In the robot's wrist a small cross shaft brings the last axis's drive in along the bend axis. The part wanted carries this shaft, and is also the journal on which the wrist turns in the forearm's left fork.

Datum: the wrist housing's left face, z outward. The housing has a 36 mm bore and four M3 threads on a 45 mm circle, at 45°. A gear's back comes to z = −9.5, and a pulley starts at z = 22.5.

The fork's ball bearing is 55 × 72 × 9 mm and lies from z = 3.5 to 12.5. The shaft runs in two 8 × 16 × 5 mm bearings, and an 8 × 14 × 4 mm seal keeps the gears' grease in.

The shaft turns at up to 4,300 rpm. Its belt pulls with about 45 N at z = 27. The wrist and payload together weigh 7.3 kg. One per robot, 400 robots a year.

Three bearings and a seal share one short piece, so their seats must be true to each other. It is turned from C45 bar. Steel expands like the bearing rings, so the press fits hold when the wrist warms up.

A spigot of 35.96 mm, 7.5 mm long, centres it in the housing. The fork bearing is pressed onto a 55.02 mm seat, against a flange 59 mm across and 3 mm thick.

The belt pulls outside the bearings, so these sit as far apart as the piece allows. Each lies 5 mm deep in one end, with 18 mm between their middles. The bore between them is 14 mm, which gives the bearing on the pulley's side a 1 mm shoulder and is also the seal's seat. A sharp mouth can shave the seal's rubber case as it is pressed in, so the mouth on the gears' side is opened to 14.4 mm, tapering over 0.6 mm; that leaves the bearing there a 0.8 mm shoulder.

Four M3 screws pass lengthwise through the body, inside the fork bearing's seat, with their heads sunk 3.2 mm. The cartridge is 23 mm long and clears gear and pulley by 2 mm or more.

The model, in build123d:

```python
"""Bevel cartridge."""

import math
from dataclasses import dataclass
from build123d import *

UP, DOWN, FRONT, REAR, LEFT, RIGHT = (Vector(v) for v in ((0, 0, 1), (0, 0, -1), (1, 0, 0), (-1, 0, 0), (0, 1, 0), (0, -1, 0)))
LEAD_IN = 0.5
PLAY = 0.04  # comes off the diameter of a spigot
GRIP = 0.02
CLEARANCE = {3: 3.4, 4: 4.5, 5: 5.5, 6: 6.6}
SINK = {3: 6, 4: 8, 5: 10, 6: 11}
J5_BEARING_Y = 33
WRIST_FACE = 29.5
WRIST_BORE = 36
BEARINGS = {"6816": (80, 100, 10), "6813": (65, 85, 10), "6811": (55, 72, 9), "688": (8, 16, 5)}
CARTRIDGE_PCD, CARTRIDGE_Y = 45, (22, 45)


def stand(at, way=UP):
    """The place at a point, with z along way."""
    return Plane(at, x_dir=LEFT if abs(way.X) > 0.9 else (FRONT - way * way.X), z_dir=way).location


def circle_of(at, way, pcd, count, start=0):
    return [(stand(at, way) * Rot(0, 0, start + 360 * k / count) * Pos(pcd / 2, 0)).position for k in range(count)]


def contour(circles, grow=0):
    """The face inside a string drawn anticlockwise round circles (x, y, r); a negative r is a hollow."""
    circles = [(x, y, r + grow) for x, y, r in circles]
    following = circles[1:] + circles[:1]
    headings = [math.atan2(b[1] - a[1], b[0] - a[0]) + math.asin((a[2] - b[2]) / math.dist(a[:2], b[:2])) for a, b in zip(circles, following)]
    touch = lambda c, t: Vector(c[0] + c[2] * math.sin(t), c[1] - c[2] * math.cos(t))
    edges = []
    for k, (here, there) in enumerate(zip(circles, following)):
        come, go = headings[k - 1], headings[k]
        if here[2]:
            turn = (go - come) % math.tau if here[2] > 0 else -((come - go) % math.tau)
            edges.append(Edge.make_three_point_arc(touch(here, come), touch(here, come + turn / 2), touch(here, go)))
        edges.append(Edge.make_line(touch(here, go), touch(there, go)))
    return Face(Wire(edges))


def rounded(points):
    """The face inside an anticlockwise polygon whose corners (x, y, r) are rounded."""
    circles = []
    for before, here, after in zip(points[-1:] + points[:-1], points, points[1:] + points[:1]):
        r, corner = (here[2] if len(here) > 2 else 0), Vector(here[:2])
        a, b = (Vector(before[:2]) - corner).normalized(), (Vector(after[:2]) - corner).normalized()
        centre = corner + (a + b) * (r / abs(a.cross(b).Z)) if r else corner
        circles.append((centre.X, centre.Y, r if b.cross(a).Z > 0 else -r))
    return contour(circles)


def spun(points, at=(0, 0, 0), way=UP, angle=360):
    """A solid of revolution from corners (r, z, edge radius)."""
    return stand(at, way) * Solid.revolve(Plane.XZ * rounded(points), angle, Axis.Z)


def chamfered(points):
    """A lathe profile of corners (r, z, chamfer), as plain points."""
    out = []
    for before, here, after in zip(points[-1:] + points[:-1], points, points[1:] + points[:1]):
        size, corner = (here[2] if len(here) > 2 else 0), Vector(here[:2])
        out += [corner + (Vector(p[:2]) - corner).normalized() * size for p in (before, after)] if size else [corner]
    return [(round(p.X, 4), round(p.Y, 4)) for p in out]


def section(points):
    """The half section that a lathe profile revolves."""
    return Plane.XZ * rounded(chamfered(points))


@dataclass
class Drilled:
    """Drilled holes, or reamed ones for dowels; sink: (diameter, depth) of a counterbore."""
    points: list
    way: Vector
    d: float
    depth: float
    sink: tuple = ()
    ream: bool = False
    above: float = 1

    def shapes(self):
        r = self.d / 2
        bottom = [(0, -self.depth - 1 - 0.36 * r), (r - 0.1, -self.depth - 1), (r - 0.1, -self.depth)] if self.ream else [(0, -self.depth - 0.36 * r)]
        mouth = [(r, -self.sink[1]), (self.sink[0] / 2, -self.sink[1]), (self.sink[0] / 2, self.above)] if self.sink else [(r, self.above)]
        return [spun([*bottom, (r, -self.depth), *mouth, (0, self.above)], p, self.way) for p in self.points]


def screw_holes(points, way, m, thick, sunk=0):
    return Drilled(points, way, CLEARANCE[m], thick + 0.5, (SINK[m], sunk) if sunk else ())


def machine(features):
    """Cuts the features from the part being built."""
    add([shape for feature in features for shape in feature.shapes()], mode=Mode.SUBTRACT)


J6_SEAL = (8, 14, 4)
SEAL_MOUTH = (14.4, 0.6)  # diameter and length of the taper that leads the seal's rubber case into its seat
C = LEAD_IN
TRUNNION_R, J4_SHAFT_R, CARTRIDGE_R = ((BEARINGS[number][0] + GRIP) / 2 for number in ("6816", "6813", "6811"))
CARTRIDGE_LENGTH, CARTRIDGE_SPIGOT = CARTRIDGE_Y[1] - WRIST_FACE, WRIST_FACE - CARTRIDGE_Y[0]
CARTRIDGE_SHOULDER = J5_BEARING_Y + BEARINGS["6811"][2] - WRIST_FACE
CARTRIDGE_BORE_R = (BEARINGS["688"][1] - GRIP / 2) / 2  # miniature bearings take half the interference
CARTRIDGE = [(CARTRIDGE_BORE_R, -CARTRIDGE_SPIGOT, 0.3), (WRIST_BORE / 2 - PLAY / 2, -CARTRIDGE_SPIGOT, C), (WRIST_BORE / 2 - PLAY / 2, 0), (CARTRIDGE_R, 0, C), (CARTRIDGE_R, CARTRIDGE_SHOULDER), (29.5, CARTRIDGE_SHOULDER),
             (29.5, CARTRIDGE_LENGTH, C), (CARTRIDGE_BORE_R, CARTRIDGE_LENGTH, 0.3), (CARTRIDGE_BORE_R, CARTRIDGE_LENGTH - 5), (J6_SEAL[1] / 2, CARTRIDGE_LENGTH - 5), (J6_SEAL[1] / 2, 5 - CARTRIDGE_SPIGOT + SEAL_MOUTH[1]), (SEAL_MOUTH[0] / 2, 5 - CARTRIDGE_SPIGOT), (CARTRIDGE_BORE_R, 5 - CARTRIDGE_SPIGOT)]
CARTRIDGE_WORK = [screw_holes(circle_of((0, 0, CARTRIDGE_LENGTH), UP, CARTRIDGE_PCD, 4, 45), UP, 3, CARTRIDGE_LENGTH, 3.2)]
profile = CARTRIDGE
features = CARTRIDGE_WORK

with BuildPart() as piece:
    revolve(section(profile), Axis.Z)
    if features:
        machine(features)

result = piece.part
```
